Design the push key that opens and closes a plate sealer's drawer. It sits in the drawer's front panel and works one tactile switch. Datum: the switch's axis on the front face of its circuit board.

The switch body is 6 × 6 mm and 3.5 mm high. Its plunger is 3.5 mm in diameter, ends at 7.3 mm, and clicks after 0.25 mm at 2.6 N. The plunger also returns the key.

The panel's wall lies from 7.3 to 9.8 mm above the board, with an opening of 21.8 × 6.3 mm centred on the switch. The key is put in from behind before the board is screwed on, and must not fall out forwards. Screw bosses of 5.8 mm stand 18 mm to each side and 8 mm below the axis.

Users press anywhere on the key, also at its ends, and wipe it with 70% ethanol. One per machine, 1,500 a year.

A push on the end of a wide key tips it instead of working the switch. Two legs, 11.2 mm from the centre, limit the tilt. They end 1.2 mm above the board. A push on the very end tips the key until its far flange meets the wall. Legs that ended 0.6 mm above the board, ample for a straight push, would then land with the plunger only about 0.2 mm down, short of its 0.25 mm click. With the plunger down its full 0.25 mm, the near leg has sunk 0.7 mm, or 0.9 mm if the plunger leans with the key, and still clears the board. It lands only if the panel or the switch gives under a hard push. Whether a push on the very end clicks is to be tested.

The cap is 21 × 5.5 mm, with 0.4 mm of play in the opening, and stands 0.3 mm proud of the panel. A flange of 25 × 9 mm behind the wall keeps it in. At its middle it has 0.5 mm of play to the wall, so it never holds the switch down.

A collar with a 3.7 mm bore sits loosely on the plunger and centres the key without glue or clips.

ABS suits a small moulded show part; its resistance to ethanol is to be tested. Two pockets core the cap to a 1.2 mm face, close to its side walls, which limits sink marks. Between them, over the collar's bore, the cap would be 2.8 mm thick, and the middle of the face could sink. A hole of 2.5 mm in the bore's floor, 1.6 mm deep, takes out much of that and leaves a 1.2 mm face there too, and the plunger still bears on its rim. Round the hole the cap stays thicker, so a slight mark can still show. All drafts open along the key's own axis.

The model, in CadQuery:

```python
"""Drawer key.

The origin is on the switch's axis, 6.3 mm above the board's front face; +Z points out through the panel.
KEY_Y and KEY_BOARD_Y are the places of the origin and of that face along the machine's depth.
"""

import math

import cadquery as cq

KEY_Y = -191.5
KEY = (21, 5.5)
LOW_SWITCH = 7.3
PLUNGER_D = 3.5
CAP_PLAY, CAP_STOP = 0.4, 1.2  # the flange's gap to the panel near its ends (0.1 more at its middle), and the legs' gap to the board
KEY_BOARD_Y = -185.2


def socket(top):
    """A collar that sits loosely on a tactile switch's plunger; the panel keeps the cap on."""
    return cq.Workplane("XY", origin=(0, 0, top - 2.5)).circle(5.8 / 2).extrude(2.5)


board = KEY_Y - KEY_BOARD_Y
socket_top = board + LOW_SWITCH

key = (
    cq.Workplane("XY")
    .placeSketch(cq.Sketch().rect(*KEY).vertices().fillet(0.5))
    .extrude(3.8, taper=0.6)
)
flange = cq.Workplane("XY", origin=(0, 0, 0.9 - CAP_PLAY - 1.2)).box(
    KEY[0] + 4, KEY[1] + 3.5, 1.2, centered=(True, True, False)
)
bore = (
    cq.Workplane("XY", origin=(0, 0, socket_top - 2.5))
    .circle((PLUNGER_D + 0.2) / 2)
    .extrude(2.5)
)
# a hole in the bore's floor, against a sink mark; the plunger bears on its rim
core = cq.Workplane("XY", origin=(0, 0, socket_top)).circle(2.5 / 2).extrude(1.6)
key = key.union(flange).union(socket(socket_top)).cut(bore).cut(core)

# legs that stop on the board
legs = (
    cq.Workplane("XY")
    .workplane(invert=True)
    .rarray(KEY[0] + 1.4, 1, 2, 1)
    .rect(1.6, KEY[1])
    .extrude(-(board + CAP_STOP), taper=0.6)
)

# pockets that widen downwards from 5.8 wide at z = 2.6
flare = 2 * 4 * math.tan(math.radians(0.6))
pockets = (
    cq.Workplane("XY", origin=(0, 0, 2.6 - 4))
    .rarray(12.6, 1, 2, 1)
    .rect(5.8 + flare, KEY[1] - 2.4 + flare)
    .extrude(4, taper=0.6)
)

result = key.union(legs).cut(pockets)
```
